A 32 kg milling spindle, 150 mm wide, lies across the end of a robot's wrist on this part, with up to 200 N at a cutter tip 430 mm from the wrist axis. From that axis (y along the spindle), the round adapter underneath is 196 mm across, with M8 threads at x ±84, y ±25 and 8 mm dowels at (69.3, 40) and (−69.3, −40); the spindle's flat side has M8 threads at x ±55, y ±98 and dowel holes at x = 0, y ±98. An 8 mm valve plate lies flat against the underside, screwed at (−88, 85), (−88, 185), (−40, 118) and (−40, 185) and covering one spindle screw, and a cable tab needs an end face at y = 200 with M8 threads at x = 50 and 85; 300 a year.

Everything here meets flat faces, so I saw a block from 200 × 20 mm flat bar, then drill, ream, tap and counterbore it. Aluminium 6061-T6 keeps the wrist light and takes threads well.

The length runs from y = −115, 17 mm past the last spindle screws, to 200, where the tab sits. The width leaves 16 mm outside the adapter screws. Their heads stand on top at x = ±84 and clear the spindle's side by 2.5 mm.

The spindle screws come from below. Their places are 112 mm from the axis, outside the adapter's rim, so a key reaches them. Counterbores 9 mm deep swallow the 8 mm heads, because the valve plate has to lie flat over one of them, and leave 11 mm of grip.

The holes for the adapter's two round dowels are 8.1 mm, which forgives small errors of their distance. The spindle's own dowel holes are reamed to 8 mm.

The part in build123d (millimetres):

```python
"""Spindle saddle."""

import math
from collections import namedtuple
from build123d import *

X, Y, Z = Vector(1, 0, 0), Vector(0, 1, 0), Vector(0, 0, 1)
ORIGIN = (0, 0, 0)
PITCH = {3: 0.5, 4: 0.7, 5: 0.8, 6: 1, 8: 1.25, 10: 1.5, 12: 1.75, 16: 2, 20: 2.5, 24: 3}
CLEAR = {3: 3.4, 4: 4.5, 5: 5.5, 6: 6.6, 8: 9, 10: 11, 12: 13.5, 16: 17.5, 20: 22, 24: 26}
Seat = namedtuple("Seat", "up at d height core lead size stock", defaults=(0, 0, None, None))
Holes = namedtuple("Holes", "up at d depth kind fine", defaults=("drill", None))


def facing(at, up):
    """The plane through a point that looks along up; its x is the part's x, or y if it looks along x."""
    return Plane(at, x_dir=Y if abs(Vector(up).X) > 0.999 else X - Vector(up) * Vector(up).X, z_dir=up)


def place(at, up=Z, turn=0):
    return facing(at, up).location * Rot(0, 0, turn)


def polar(radius, angle):
    return radius * math.cos(math.radians(angle)), radius * math.sin(math.radians(angle))


def spots(at, up, points):
    return [tuple(facing(at, up).from_local_coords(p)) for p in points]


def circle_of(at, up, pcd, count, start=None):
    """A bolt circle, straddling the plane's x unless it has a start angle."""
    start = 180 / count if start is None else start
    return spots(at, up, [polar(pcd / 2, start + 360 * k / count) for k in range(count)])


def corners_of(at, up, width, height):
    return spots(at, up, [(u * width / 2, v * height / 2) for u, v in ((1, 1), (-1, 1), (-1, -1), (1, -1))])


def shifted(points, by):
    return [tuple(Vector(p) + by) for p in points]


def closed(arcs):
    """The face inside arcs (start, middle, end) that straight lines join."""
    edges = []
    for (a, m, b), following in zip(arcs, arcs[1:] + arcs[:1]):
        if (b - a).length > 1e-6:
            edges.append(Edge.make_three_point_arc(a, m, b))
        if (following[0] - b).length > 1e-6:
            edges.append(Edge.make_line(b, following[0]))
    face = Face(Wire(edges))
    return face if face.normal_at().Z > 0 else closed([arc[::-1] for arc in arcs[::-1]])


def outline(corners):
    """A polygon of corners (u, v) or (u, v, radius)."""
    points, arcs = [Vector(c[0], c[1]) for c in corners], []
    for k, (p, corner) in enumerate(zip(points, corners)):
        if len(corner) < 3:
            arcs.append((p, p, p))
            continue
        back, on = (points[k - 1] - p).normalized(), (points[(k + 1) % len(points)] - p).normalized()
        half, r = math.acos(back.dot(on)) / 2, corner[2]
        arcs.append((p + back * (r / math.tan(half)), p + (back + on).normalized() * (r / math.sin(half) - r), p + on * (r / math.tan(half))))
    return closed(arcs)


def oblong(u0, u1, v0, v1, radius=0):
    return outline([(u, v, radius) if radius else (u, v) for u, v in ((u0, v0), (u1, v0), (u1, v1), (u0, v1))])


def plate(sketch, thickness, at=ORIGIN, up=Z, draft=0, edge=0):
    """A sketch extruded along up, with draft, and a radius round its far face."""
    with BuildPart() as part:
        extrude(sketch, thickness, taper=draft)
        if edge:
            fillet(part.faces().sort_by(Axis.Z)[-1].edges(), edge)
    return place(at, up) * part.part


def turned(profile, at=ORIGIN, up=Z):
    """A profile of corners (radius, height) revolved about up."""
    with BuildPart() as part:
        revolve(Plane.XZ * outline(profile), Axis.Z)
    return place(at, up) * part.part


def rod(d, length, at=ORIGIN, up=Z):
    return Solid.make_cylinder(d / 2, length, facing(at, up))


def block(x0, x1, y0, y1, z0, z1):
    return Solid.make_box(x1 - x0, y1 - y0, z1 - z0, Plane((x0, y0, z0)))


def cut(*shapes):
    add(list(shapes), mode=Mode.SUBTRACT)


def cutter(feature):
    """The room that a seat or hole takes, standing on its own origin."""
    r = feature.d / 2
    if isinstance(feature, Holes):
        if feature.kind != "tap":
            return rod(feature.d, feature.depth, (0, 0, -feature.depth))
        pitch = feature.fine or PITCH[feature.d]
        core, floor = round(feature.d - pitch + 0.01, 1) / 2, -feature.depth - 2 * pitch
        return turned([(0, 0), (r, 0), (r, -feature.depth), (core, -feature.depth), (core, floor), (0, floor)])
    if feature.size:
        w, h = feature.size
        return plate(oblong(-w / 2, w / 2, -h / 2, h / 2, r), feature.height)
    mouth = [(r, feature.height - feature.lead)] * bool(feature.lead) + [(r + feature.lead, feature.height)]
    return turned([(0, 0), (r, 0), *mouth, (0, feature.height)])


def machine(*features):
    cut(*[place(at, feature.up) * room for feature in features for room in [cutter(feature)] for at in feature.at])


def clearance(holes, thickness):
    """The clearance holes of a piece that lies on tapped holes."""
    return Holes(holes.up, shifted(holes.at, holes.up * thickness), CLEAR[holes.d], thickness)


FLANGE_PCD = 160
ADAPTER_THICK, SADDLE_THICK, SADDLE_HALF, SADDLE_Z = 25, 20, 100, (-115, 200)
SADDLE_BOLTS = Holes(Z, corners_of((0, 0, ADAPTER_THICK), Z, 168, 50), 8, 17, "tap")
SADDLE_DOWELS = Holes(Z, circle_of(Z * ADAPTER_THICK, Z, FLANGE_PCD, 2, 30), 8, 9, "ream")
SPINDLE_BACK = ADAPTER_THICK + SADDLE_THICK
SADDLE_GRIP = 11
SPINDLE_BOLTS = Holes(-Z, corners_of((0, 0, SPINDLE_BACK), Z, 110, 196), 8, 16, "tap through")
SPINDLE_DOWELS = Holes(Z, circle_of(Z * SPINDLE_BACK, Z, 196, 2), 8, 9, "ream")
VALVE_PLATE_SCREWS = Holes(-Z, [(u, v, ADAPTER_THICK) for u, v in ((-88, 85), (-88, 185), (-40, 118), (-40, 185))], 8, SADDLE_THICK, "tap through")
TAB_SCREWS = Holes(Y, [(u, SADDLE_Z[1], ADAPTER_THICK + SADDLE_THICK / 2) for u in (50, 85)], 8, 13, "tap")
SADDLE_CUTS = [Holes(-Z, SADDLE_BOLTS.at, CLEAR[8], SADDLE_THICK), clearance(SPINDLE_BOLTS, SADDLE_THICK),
               Seat(-Z, shifted(SPINDLE_BOLTS.at, -Z * SADDLE_GRIP), 15, SADDLE_THICK - SADDLE_GRIP), VALVE_PLATE_SCREWS, SADDLE_DOWELS._replace(up=-Z, d=8.1), SPINDLE_DOWELS]

with BuildPart() as saddle:
    add(block(-SADDLE_HALF, SADDLE_HALF, *SADDLE_Z, ADAPTER_THICK, SPINDLE_BACK))
    machine(*SADDLE_CUTS, TAB_SCREWS)

result = saddle.part
```
